Ground crews plug into a robot arm through a box on its base. You are designing the panel that closes the box and holds the sockets.

From the centre of the box's opening, x right and y up, seen from outside:
- opening 76 × 122, with four M4 threads round it on 90 × 140;
- service socket at (-17, 22): neck 30, flange 36, its first 5 mm without thread, then M30 × 1 for a 4 mm nut behind;
- data socket at (-24, -36): body 13.6 × 41.6, two M3 screws 50 apart, above and below;
- three M12 × 1 sockets at x 23 and y 28, -4, -44, with 9 mm of thread and no nuts;
- four open 6 mm holes at y 55, x ±9 and ±27.

The deck is 82 below the centre. Plugs are pushed and pulled by hand. Make 8 a year.

The sockets' threads set the thickness. The M12 ones screw straight into the panel and need thread, so the plate is 8 mm, nearly their full 9. The service socket's flange is sunk 2.5 mm into a 42 mm recess, so that it stands less proud. That leaves 5.5 mm under it. The least on which its nut can tighten is 5 mm, as the neck's first 5 mm have no thread. A recess 3 mm deep would leave just that, with nothing to spare: in plate 0.2 mm thin the nut would stop at the end of its thread and the socket stay 0.2 mm loose. The hole under it is 30.4 mm, since one of 30 mm, the neck's own size, has no play at all, and the socket may not go in.

The outline is 104 × 156 with 8 mm corners. It covers the opening by 14 and 17 mm a side, enough for the M4 heads, which are counterbored to leave 3.5 mm under them so that no plug or sleeve catches. The data socket gets a 14 × 42 window and two M3 threads. The four 6 mm holes go straight through.

I take 6061-T6 plate because it holds fine threads under repeated plugging. The outline is laser cut; window, recess and holes are milled, since sockets need truer edges than a laser leaves in 8 mm plate.

The model, in FreeCAD:

```python
"""Connector plate."""

import math
import FreeCAD as App
import Part
from FreeCAD import Vector

CLEARANCE = {3: 3.4, 4: 4.5, 5: 5.5, 6: 6.6, 8: 9, 10: 11}
COUNTERBORE = {3: 6.2, 4: 7.8, 5: 9.5, 6: 11.2}
PLATE = (104, 156, 8)
PLATE_CORNER = 8
PLATE_SCREWS = (90, 140)
PLATE_ROUND, PLATE_SMALL, PLATE_DATA, PLATE_AIR = (-17, 22, 30), [(23, 28), (23, -4), (23, -44)], (-24, -36, 14, 42), [(x, 55) for x in (-27, -9, 9, 27)]
DATA_SCREWS = 50


def polar(r, angle):
    return r * math.cos(math.radians(angle)), r * math.sin(math.radians(angle))


def circle_of(pcd, count, start=0, at=(0, 0)):
    return [(at[0] + x, at[1] + y) for x, y in (polar(pcd / 2, start + 360 * k / count) for k in range(count))]


def corners(w, h, at=(0, 0)):
    return [(at[0] + i * w / 2, at[1] + j * h / 2) for i, j in ((1, 1), (-1, 1), (-1, -1), (1, -1))]


def bore(d, z0, z1, at):
    return [Part.makeCylinder(d / 2, abs(z1 - z0), Vector(x, y, min(z0, z1))) for x, y in at]


def counterbore(m, top, seat, bottom, at):
    return bore(COUNTERBORE[m], top, seat, at) + bore(CLEARANCE[m], seat, bottom, at)


def oblong(w, h, depth, at=(0, 0), r=0):
    box = Part.makeBox(w, h, depth, Vector(at[0] - w / 2, at[1] - h / 2, 0))
    return box.makeFillet(r, [e for e in box.Edges if e.BoundBox.ZLength > depth / 2]) if r else box


def data_opening():
    return oblong(*PLATE_DATA[2:], PLATE[2], PLATE_DATA[:2], 5)


x, y, d = PLATE_ROUND
plate = oblong(*PLATE, r=PLATE_CORNER)
plate = plate.cut(counterbore(4, PLATE[2], 3.5, 0, corners(*PLATE_SCREWS)))
plate = plate.cut(bore(d + 12, PLATE[2], PLATE[2] - 2.5, [(x, y)]))  # leaves 5.5 under the flange, as the neck's first 5 have no thread
plate = plate.cut(bore(d + 0.4, PLATE[2], 0, [(x, y)]))
plate = plate.cut(bore(12, PLATE[2], 0, PLATE_SMALL))
plate = plate.cut(bore(6, PLATE[2], 0, PLATE_AIR))
plate = plate.cut(data_opening())
plate = plate.cut(bore(3, PLATE[2], 0, circle_of(DATA_SCREWS, 2, 90, PLATE_DATA[:2])))

result = plate.removeSplitter()
Part.show(result)
```
